- Planet gear in the slow stage of a low-backlash servo gearbox; 900 needed yearly, three in each.
- Meshes with a 36-tooth sun and a 108-tooth ring: module 0.6, 20°, straight teeth, centre distance 21.6 mm.
- Backlash wanted: 0.01 mm at the sun, 0.025 mm at the ring. Sun teeth are thinned by 0.005 mm, ring teeth by 0.02 mm.
- Turns on a 10 h5 pin through a needle cage, 13 mm outside and 16 mm wide.
- Sits in a gap 19.2 mm wide with one washer on each side (16 mm outside, 11 mm bore, 1 mm thick). Gear, cage and washers slide in sideways together, before the pin.
- Tooth load 425 N at each mesh, 660 N peak, reversing; 321 rpm on its pin; greased for life.

The centre distance fixes 36 teeth. The face is 18 mm, as wide as the gap allows once the washers are partly sunk into the gear. At the peak a tooth sees 660 / (18 × 0.6) × 2.5, about 150 MPa, with 2.5 as an assumed form factor.

Each end has a recess 16.2 mm across and 0.5 mm deep. It keeps the washer centred while the set slides in, and leaves 0.2 mm of end play. Between washer recess and tooth root there is still 1.9 mm of steel.

The bore is the needles' outer raceway, so the gear is 16MnCr5: turned, hobbed and case-hardened, then the bore ground and the teeth honed. The bore is held to 13 H6, because its play adds directly to the gearbox's backlash. The teeth are thinned by 0.005 mm, which completes the backlash at both meshes.

CAD program (CadQuery, mm):

```python
"""Output planet."""

import math
import cadquery as cq

BREAK = 0.3
MODULE = 0.6
PRESSURE_ANGLE = 20
TOOTH_THINNING = 0.005
OUTPUT_PLANET_TEETH = 36
OUTPUT_FACE = 18
PIN_D = 10
NEEDLE_D = 1.5
NEEDLE_PLAY = 0.01  # an H6 bore on an h5 pin
PLANET_BORE = PIN_D + 2 * NEEDLE_D + NEEDLE_PLAY
WASHER_RECESS_D, WASHER_RECESS = 16.2, 0.5  # keeps an output planet's washers in place while it slides into its window


def polar(radius, angle):
    return radius * math.cos(math.radians(angle)), radius * math.sin(math.radians(angle))


def tooth_flank(teeth, root_d, tip_d, thickness, steps=2):
    """Radius and half angle of an involute tooth from the foot to the tip of its flank; thickness on the pitch circle."""
    base = MODULE * teeth / 2 * math.cos(math.radians(PRESSURE_ANGLE))
    involute = lambda r: math.tan(math.acos(base / r)) - math.acos(base / r)
    foot = max(base, root_d / 2)
    radii = [foot + (tip_d / 2 - foot) * k / steps for k in range(steps + 1)]
    return [(r, math.degrees(thickness / (MODULE * teeth) + involute(MODULE * teeth / 2) - involute(r))) for r in radii]


def toothed(teeth, root_d, flank):
    """A gear's outline, with a tooth on +x."""
    root, step = root_d / 2, 360 / teeth
    (foot_r, foot_a), (mid_r, mid_a), (tip_r, tip_a) = flank
    gear = cq.Workplane("XY").moveTo(*polar(root, -foot_a))
    for middle in (step * k for k in range(teeth)):
        gear = (
            gear.lineTo(*polar(foot_r, middle - foot_a))
            .threePointArc(polar(mid_r, middle - mid_a), polar(tip_r, middle - tip_a))
            .threePointArc(polar(tip_r, middle), polar(tip_r, middle + tip_a))
            .threePointArc(polar(mid_r, middle + mid_a), polar(foot_r, middle + foot_a))
            .lineTo(*polar(root, middle + foot_a))
            .threePointArc(polar(root, middle + step / 2), polar(root, middle + step - foot_a))
        )
    return gear.close()


teeth = OUTPUT_PLANET_TEETH
face = OUTPUT_FACE
recess = WASHER_RECESS
tip_d, root_d = MODULE * (teeth + 2), MODULE * (teeth - 2.5)
tip_r, bore_r, recess_r = tip_d / 2, PLANET_BORE / 2, WASHER_RECESS_D / 2

# The turned blank
blank = (
    cq.Workplane("XZ")
    .polyline([
        (tip_r - BREAK, 0),
        (tip_r, BREAK),
        (tip_r, face - BREAK),
        (tip_r - BREAK, face),
        (recess_r, face),
        (recess_r, face - recess),
        (bore_r + BREAK, face - recess),
        (bore_r, face - recess - BREAK),
        (bore_r, recess + BREAK),
        (bore_r + BREAK, recess),
        (recess_r, recess),
        (recess_r, 0),
    ])
    .close()
    .revolve(360, (0, 0, 0), (0, 1, 0))
)

# The teeth run out past the blank, which gives them their tips
flank = tooth_flank(teeth, root_d, tip_d + 0.1, math.pi * MODULE / 2 - TOOTH_THINNING)
wheel = toothed(teeth, root_d, flank).extrude(face)

result = blank.intersect(wheel)
```
